This piece carries a robot arm and houses waist drive and harness. Origin: waist axis at the foot's underside; X forward, Z up; mm.

- Foot: four M8 on a 135 square. Faces at x = 82 and y = -82 meet locating pins between z = 10 and 16.
- Top, z = 149: cap with a 146 spigot 9 deep, eight M4 on a 160 circle, two 5 mm dowels on radius 80 at ±67.5°.
- Motor, 40 square but turned 45° and so 53 across its corners in X and Y, hangs from z = 109 to 13 at x = -112. Its plate has M4 screws at x = -100 and -108, y = ±38. The belt runs forward at z = 126.
- Connector box and hood close the rear: M3 at y = ±54, x = -105, z = 24, 58, 77 and 117.
- Floor plate under z = 10: M3 at (±49.5, ±49.5) and (-104, ±49.5).
- Crash load: 350 N m tilting.
- 1,500 a year.

A drum for the harness and a box for the motor, joined by a passage for the belt, make a hollow that no cutter reaches in one piece. I cast it in A356 in a steel die round a sand core, then mill the seats.

The drum's wall is 5 mm. In the closed ring, 350 N m gives only 3 to 4 MPa, so casting sets the wall, not strength. Under the cap it thickens to a 10 mm flange, for the M4 threads and the dowels. Two ledges inside the box carry the motor plate and are milled from above, through the open top.

The underside is relieved by 10 mm in a cross, which leaves four corner feet to stand on and room for the floor plate. The locating faces are milled above that relief, where the pins touch. The outer walls have draft, and machined faces are cast with 1 to 3.5 mm of stock.

CAD program (FreeCAD, mm):

```python
"""Base."""

import math
import FreeCAD as App
import Part
from FreeCAD import Vector

CENTRE = (0, 0)
DRAFT = 1.5
STOCK = 1.5  # on cast faces that are machined
LEAD = 0.4  # lead-in of seats and spigots
PITCH = {3: 0.5, 4: 0.7, 5: 0.8, 6: 1, 8: 1.25}
CLEAR = {3: 3.4, 4: 4.5, 5: 5.5, 6: 6.6, 8: 9}


def polar(r, angle, at=CENTRE):
    return at[0] + r * math.cos(math.radians(angle)), at[1] + r * math.sin(math.radians(angle))


def ring(pcd, count, start=0, at=CENTRE):
    return [polar(pcd / 2, start + 360 * k / count, at) for k in range(count)]


def grid(du, dv, at=CENTRE):
    return [(at[0] + a * du / 2, at[1] + b * dv / 2) for a, b in ((1, 1), (-1, 1), (-1, -1), (1, -1))]


FOOT, FOOT_HEIGHT, FOOT_RELIEF, FOOT_CORNER, FOOT_PAD = 166, 20, 10, 14, (54, 58)
FOOT_HOLES = grid(135, 135)
DATUM, DATUM_PIN = 82, 6
SIDE_PIN = (-40, -DATUM - DATUM_PIN / 2)
SIDE_PAD = 36
DRUM_R, DRUM_TOP_R, BAND_R, BAND_Z, BASE_TOP, BASE_WALL = 81, 85, 90, 120, 149, 5
BASE_FLANGE = 10  # under the cap; it freezes with the wall below it
BOX_HALF = 54
BOX_INSIDE = 46
BOX_TOP = 135
BOX_ROOF_X = -93
BOX_END = -114
HOOD_SCREWS, PANEL_SCREWS = [(-105, 77), (-105, 117)], [(-105, 24), (-105, 58)]
BOTTOM_SCREWS = ring(140, 4, 45) + [(-104, -49.5), (-104, 49.5)]
CAP_SCREWS = ring(160, 8)
CAP_SPIGOT = 146
CAP_PINS, CAP_PIN, CAP_PIN_LENGTH, CAP_PIN_PROUD = [polar(80, a) for a in (-67.5, 67.5)], 5, 12, 3.5  # they let the cap on in one position only
J1_BELT = 126
J1_MOTOR_Z = 109
J1_PLATE_X = -104
J1_PLATE_PITCH = 8
J1_PLATE_SCREWS = grid(J1_PLATE_PITCH, 76, (J1_PLATE_X, 0))


def point(axis, level, at):
    return Vector(*{"X": (level, at[0], at[1]), "Y": (at[0], level, at[1]), "Z": (at[0], at[1], level)}[axis[-1]])


def sign(way):
    return -1 if way[0] == "-" else 1


def spot(way, level, at=CENTRE):
    """A place whose z points along way."""
    angle = {"+Z": 0, "-Z": 180, "+Y": -90, "-Y": 90}[way]
    return App.Placement(point(way, level, at), App.Rotation(Vector(1, 0, 0), angle))


def box(u0, u1, v0, v1, r=0):
    (u0, u1), (v0, v1) = sorted((u0, u1)), sorted((v0, v1))
    return [(u0, v0, r), (u1, v0, r), (u1, v1, r), (u0, v1, r)]


def panel(du, dv, r=0, at=CENTRE):
    return box(at[0] - du / 2, at[0] + du / 2, at[1] - dv / 2, at[1] + dv / 2, r)


def wire(points, axis="Z", level=0, grow=0):
    """A counterclockwise outline of square corners (u, v, fillet radius), grown all round."""
    bends = []
    for before, (u, v, r), after in zip(points[-1:] + points[:-1], points, points[1:] + points[:1]):
        a = Vector(before[0] - u, before[1] - v, 0).normalize()
        b = Vector(after[0] - u, after[1] - v, 0).normalize()
        turn = math.copysign(1, b.cross(a).z)
        corner = Vector(u, v, 0) - (a + b) * (turn * grow)
        r = r + grow if r else 0
        three = (corner + a * r, corner + (a + b) * (r * (1 - math.sqrt(0.5))), corner + b * r)
        bends.append(([point(axis, level, p) for p in three], r))
    edges = []
    for (three, r), (following, _) in zip(bends, bends[1:] + bends[:1]):
        if r:
            edges.append(Part.Arc(*three).toShape())
        edges.append(Part.LineSegment(three[2], following[0]).toShape())
    return Part.Wire(edges)


def prism(points, axis, start, end):
    return Part.Face(wire(points, axis, start)).extrude(point(axis, end - start, CENTRE))


def drafted(points, axis, start, end):
    """A body that has its outline at the parting, level 0, and falls away from it."""
    slope = math.tan(math.radians(DRAFT))
    return Part.makeLoft([wire(points, axis, level, -abs(level) * slope) for level in (start, 0, end)], True, True)


def spun(profile, place=App.Placement()):
    """A body of revolution through points (r, z)."""
    points = [Vector(-0.96 * r, 0.28 * r, z) for r, z in profile]
    body = Part.Face(Part.makePolygon(points + points[:1])).revolve(Vector(0, 0, 0), Vector(0, 0, 1), 360)
    body.Placement = place
    return body


def face(way, level):
    return prism(panel(900, 900), way, level + 8 * sign(way), level)


def pocket(way, top, floor, points):
    return prism(points, way, top, floor)


def seat(way, top, floor, at, d):
    """A fine-bored seat, IT7, with a lead-in."""
    r, depth = d / 2, abs(top - floor)
    return spun([(0, 0), (r + LEAD, 0), (r, -LEAD), (r, -depth), (0, -depth)], spot(way, top, at))


def holes(way, top, points, profile):
    """Holes through profile points (r, z), ending in a drill tip."""
    r, z = profile[-1]
    tip = r * math.tan(math.radians(20))
    return [spun([(0, 0), *profile, (0, z - tip)], spot(way, top, at)) for at in points]


def drilled(way, top, floor, points, d):
    depth = abs(top - floor)
    return holes(way, top, points, [(d / 2, 0), (d / 2, -depth)])


def reamed(way, top, floor, points, d):
    depth, pilot = abs(top - floor), round(d - 0.2, 1)
    return holes(way, top, points, [(d / 2, 0), (d / 2, -depth), (pilot / 2, -depth), (pilot / 2, -depth - 1)])


def tapped(way, top, depth, points, d):
    pilot, more = round(d - PITCH[d] + 0.01, 1), 3 * PITCH[d]
    return holes(way, top, points, [(d / 2, 0), (d / 2, -depth), (pilot / 2, -depth), (pilot / 2, -depth - more)])


def base_body():
    edge, rail, under = FOOT / 2 + 2, FOOT_PAD[0] - 3, FOOT_RELIEF - 3.5
    foot = [(-edge, -3.5, 0), (-rail, -3.5, 0), (-rail, under, 0), (rail, under, 0), (rail, -3.5, 0), (edge, -3.5, 0),
            (edge, FOOT_HEIGHT + 3, 4), (-edge, FOOT_HEIGHT + 3, 4)]
    body = drafted(foot, "Y", -edge, edge)
    body = body.common(prism(panel(FOOT + 6, FOOT, FOOT_CORNER + 2), "Z", -10, 40))
    body = body.fuse(spun([(0, 15), (DRUM_R, 15), (DRUM_TOP_R, BAND_Z - 1), (BAND_R, BAND_Z + 1), (BAND_R, BASE_TOP + 1), (74.8, BASE_TOP + STOCK),
                           (74.8, BASE_TOP + 5.7), (0, BASE_TOP + 7)]))  # with a collar for the first clamping
    body = body.fuse(drafted(box(BOX_END, -50, under + 0.5, BOX_TOP), "Y", -BOX_HALF, BOX_HALF))
    return body.removeSplitter()


def base_core():
    under = BASE_TOP - BASE_FLANGE
    core = prism(panel(70, 2 * BOX_INSIDE, 4, (-123, 0)), "Z", -15, J1_MOTOR_Z + 10)
    core = core.fuse(prism(box(-158, BOX_ROOF_X, -BOX_INSIDE, BOX_INSIDE, 4), "Z", J1_MOTOR_Z, BOX_TOP + 20))
    core = core.fuse(prism(box(-40, 40, FOOT_HEIGHT, J1_BELT + 5, 6), "X", -100, -50))  # way for belt and harness
    core = core.fuse(prism(panel(FOOT + 30, 2 * FOOT_PAD[1] - 5, 4), "Z", -15, FOOT_RELIEF - STOCK))
    core = core.removeSplitter()
    for side in (-1, 1):  # ledges for the motor plate
        core = core.cut(prism(box(side * 31, side * 60, J1_MOTOR_Z - 8, J1_MOTOR_Z + STOCK, 1), "X", BOX_END - 5, -60))
    core = core.fuse(spun([(0, -25), (60, -25), (62, FOOT_HEIGHT), (DRUM_R - BASE_WALL - 3, FOOT_HEIGHT + 1), (DRUM_R - BASE_WALL, FOOT_HEIGHT + 5),
                           (DRUM_TOP_R - BASE_WALL, BAND_Z + 1), (BAND_R - 6, BAND_Z + 7), (BAND_R - 6, under - 1.5), (BAND_R - 7.5, under),
                           (CAP_SPIGOT / 2 - STOCK, under + 0.5), (CAP_SPIGOT / 2 - STOCK, BASE_TOP + 25), (0, BASE_TOP + 25)]))
    return core.removeSplitter()


BASE_CUTS = [
    # feet
    face("-Z", 0),
    # relief along
    pocket("-Z", 0, FOOT_RELIEF, box(-135, 105, -FOOT_PAD[1], FOOT_PAD[1], 11)),
    # relief across
    pocket("-Z", 0, FOOT_RELIEF, box(-FOOT_PAD[0], FOOT_PAD[0], -105, 105, 11)),
    # datum edge
    pocket("-Z", FOOT_RELIEF, FOOT_HEIGHT + 4, box(DATUM, DATUM + 20, -FOOT_PAD[1], FOOT_PAD[1], 4.5)),
    # side datum
    pocket("-Z", FOOT_RELIEF, FOOT_HEIGHT + 4, box(SIDE_PIN[0] - 12, SIDE_PIN[0] + 12, -DATUM - 20, -DATUM, 4.5)),
    # side pad
    pocket("-Z", FOOT_RELIEF, FOOT_HEIGHT + 4, box(-SIDE_PAD / 2, SIDE_PAD / 2, DATUM, DATUM + 20, 4.5)),
    # bottom plate screws
    *tapped("-Z", FOOT_RELIEF, 7, BOTTOM_SCREWS, 3),
    # foot bolts
    *drilled("-Z", 0, FOOT_HEIGHT + 3, FOOT_HOLES, CLEAR[8]),
    # cap face
    face("+Z", BASE_TOP),
    # cap seat
    seat("+Z", BASE_TOP, BASE_TOP - 15, CENTRE, CAP_SPIGOT),
    # motor ledges
    pocket("+Z", J1_MOTOR_Z + 3, J1_MOTOR_Z, box(-130, BOX_ROOF_X - 0.3, 0.5 - BOX_INSIDE, BOX_INSIDE - 0.5, 4.5)),
    # motor plate screws
    *tapped("+Z", J1_MOTOR_Z, 9.5, J1_PLATE_SCREWS, 4),
    # cap screws
    *tapped("+Z", BASE_TOP, BASE_FLANGE + 1.5, CAP_SCREWS, 4),
    # vents under the dowels
    *drilled("+Z", BASE_TOP, BASE_TOP - BASE_FLANGE - 0.5, CAP_PINS, CAP_PIN - 0.2),
    # cap dowels
    *reamed("+Z", BASE_TOP, BASE_TOP + CAP_PIN_PROUD - CAP_PIN_LENGTH, CAP_PINS, CAP_PIN),
    # bolt seats
    *[pocket(way, s * FOOT / 2, s * 59, box(e * 55, e * 95, FOOT_HEIGHT, FOOT_HEIGHT + 12, 4.5)) for way, s in (("+Y", 1), ("-Y", -1)) for e in (-1, 1)],
    # cover screws
    *[hole for way in ("+Y", "-Y") for hole in tapped(way, sign(way) * BOX_HALF, 9, HOOD_SCREWS + PANEL_SCREWS, 3)],
]

casting = base_body().cut(base_core())
for cut in BASE_CUTS:
    casting = casting.cut(cut)

result = casting.removeSplitter()
Part.show(result)
```
